Under the right front of a floor robot a rotating brush sweeps dirt toward the middle. This part joins bought bristle tufts, 3 mm across at the root, to the drive.

Datum: the brush's upright axis, heights from the floor.
- The spindle's shoulder is 11 mm up. Below it a 4.8 mm square runs down to 8 mm, with a hole for a 2.6 mm tapping screw from below.
- A felt ring, 7 mm inside and 14 outside, lies round the spindle on top of the part.
- 130 rpm, anticlockwise from above; stall torque 0.15 N m.
- The robot moves at 0.25 m/s; a tuft must pass at least every 45 mm of travel.
- Tips sweep a radius of 71 mm. Unbent, they would reach about 4 mm below the floor.
- Free room: radius 30 mm, up to 11.4 mm high. Nothing rigid below 3 mm.
- Knocks, hair, damp. The owner replaces it. 100,000 a year.

At 130 rpm, three tufts pass every 250 / (2.17 × 3) = 38 mm; two would leave 58. So there are three arms, 120° apart.

Polypropylene takes knocks and bending without cracking. It is injection moulded round the tufts, which grips them along about 12.5 mm without glue. Each arm is 5.6 mm wide and 4.8 high, and ends 25.5 mm out. It dips 11°, which brings straight bristles to about 4 mm below floor level at the tip. The arms stand 3.6 mm to one side of the axis.

The middle is a 22 mm disc with a 4.9 mm square socket, 3 mm deep. At stall the socket's faces see about 3 × 150 / (4.8² × 3) = 6.5 MPa, which PP bears. A ring-shaped pocket from above keeps the disc's walls at about 1.5 to 3 mm, so they cool more evenly. Each arm's root, between the pocket and the tuft, stays solid and about 4.5 mm thick; it may sink a little, but nothing seats there. The pocket leaves only the felt's inner edge supported.

One screw from below, in a shallow 5.3 mm counterbore, holds the hub.

The part in FreeCAD (millimetres):

```python
"""Right brush hub."""

import math
import FreeCAD as App
import Part
from FreeCAD import Vector

CLEAR_D = 2.9
SUNK_D = 5.3
HUB_D, HUB_Z, HUB_TOP, FINGER, FINGER_W, FINGER_OFF = 22.0, 4.6, 11.0, 25.5, 5.6, 3.6
TUFT_ROOT = 13.0
TUFT_D = 3.0
TUFT_Z = 8.6
FINGER_HIGH, RAKE = 4.8, 11.0  # the fingers dip from the hub's rim, so that the floor bends the tips up by 4 mm
SQUARE = 4.8

X, Y, Z = Vector(1, 0, 0), Vector(0, 1, 0), Vector(0, 0, 1)


def slope(degrees):
    return math.tan(math.radians(degrees))


def turned(*corners):
    """A profile in radius and z, turned about z."""
    points = [Vector(0, radius, z) for radius, z in corners]
    return Part.Face(Part.makePolygon(points + points[:1])).revolve(Vector(), Z, 360)


def raked(x):
    """The height of a finger's axis."""
    return TUFT_Z - (x - HUB_D / 2) * slope(RAKE)


def tuft_root():
    circle = Part.makeCircle(TUFT_D / 2, Vector(TUFT_ROOT, 0, raked(TUFT_ROOT)), X)
    length = FINGER - TUFT_ROOT
    return Part.Face(Part.Wire(circle)).extrude(Vector(length, 0, -length * slope(RAKE)))


def finger_wall(centre_y, radius, z):
    """The points of one side of a finger, from root to tip; the middle three lie on its bend."""
    bend = math.atan2(0.9, 10)
    centre_x = 17 + 30 * math.tan(bend / 2)
    arc = [
        Vector(centre_x - radius * math.sin(a), centre_y - radius * math.cos(a), z)
        for a in (bend, bend / 2, 0)
    ]
    root = Vector(7, arc[0].y + (arc[0].x - 7) * math.tan(bend), z)
    return [root] + arc + [Vector(FINGER + 2, centre_y - radius, z)]


def finger_section(z):
    """A finger's outline at z from its axis; its walls lean in by 2 degrees both ways."""
    inset = abs(z) * slope(2)
    a = finger_wall(30 - half, 30 - inset, z)
    b = finger_wall(30 + half, 30 + inset, z)
    return Part.Wire([
        Part.makeLine(a[0], a[1]),
        Part.Arc(a[1], a[2], a[3]).toShape(),
        Part.makeLine(a[3], a[4]),
        Part.makeLine(a[4], b[4]),
        Part.makeLine(b[4], b[3]),
        Part.Arc(b[3], b[2], b[1]).toShape(),
        Part.makeLine(b[1], b[0]),
        Part.makeLine(b[0], a[0]),
    ])


r, half = HUB_D / 2, FINGER_W / 2

hub = turned((0, HUB_Z + 0.6), (r - 0.05, HUB_Z + 0.6), (r, TUFT_Z), (r - 0.1, HUB_TOP), (0, HUB_TOP))
rim = [e for e in hub.Edges
       if isinstance(e.Curve, Part.Circle) and abs(e.CenterOfMass.z - HUB_Z - 0.6) < 0.01]
hub = hub.makeFillet(1, rim)

finger = Part.makeLoft([finger_section(z) for z in (-FINGER_HIGH / 2, 0, FINGER_HIGH / 2)], True, True)
tilt = App.Placement(Vector(r, 0, TUFT_Z), App.Rotation(Y, RAKE)) * App.Placement(Vector(-r, 0, 0), App.Rotation())
finger = finger.transformed(tilt.toMatrix())
finger = finger.common(Part.makeBox(FINGER, 2 * r, HUB_TOP, Vector(0, -r, 0)))
finger = finger.cut(tuft_root())
finger = finger.translated(Vector(0, -FINGER_OFF, 0))
hub = hub.multiFuse([finger.rotated(Vector(), Z, turn) for turn in (0, 120, 240)]).removeSplitter()

hub = hub.cut(turned((4.9, HUB_Z + 3.4), (r - 2, HUB_Z + 3.4), (r - 1.8, HUB_TOP), (4.7, HUB_TOP)))

side = SQUARE + 0.1
square = Part.makeBox(side, side, HUB_TOP - HUB_Z - 3.4, Vector(-side / 2, -side / 2, HUB_Z + 3.4))
square = square.makeFillet(0.5, [e for e in square.Edges if e.BoundBox.ZLength > 1])
hub = hub.cut(square)

hub = hub.cut(Part.makeCylinder(SUNK_D / 2, 1.7, Vector(0, 0, HUB_Z)))
hub = hub.cut(Part.makeCylinder(CLEAR_D / 2, HUB_TOP - HUB_Z, Vector(0, 0, HUB_Z)))

result = hub.removeSplitter()
Part.show(result)
```
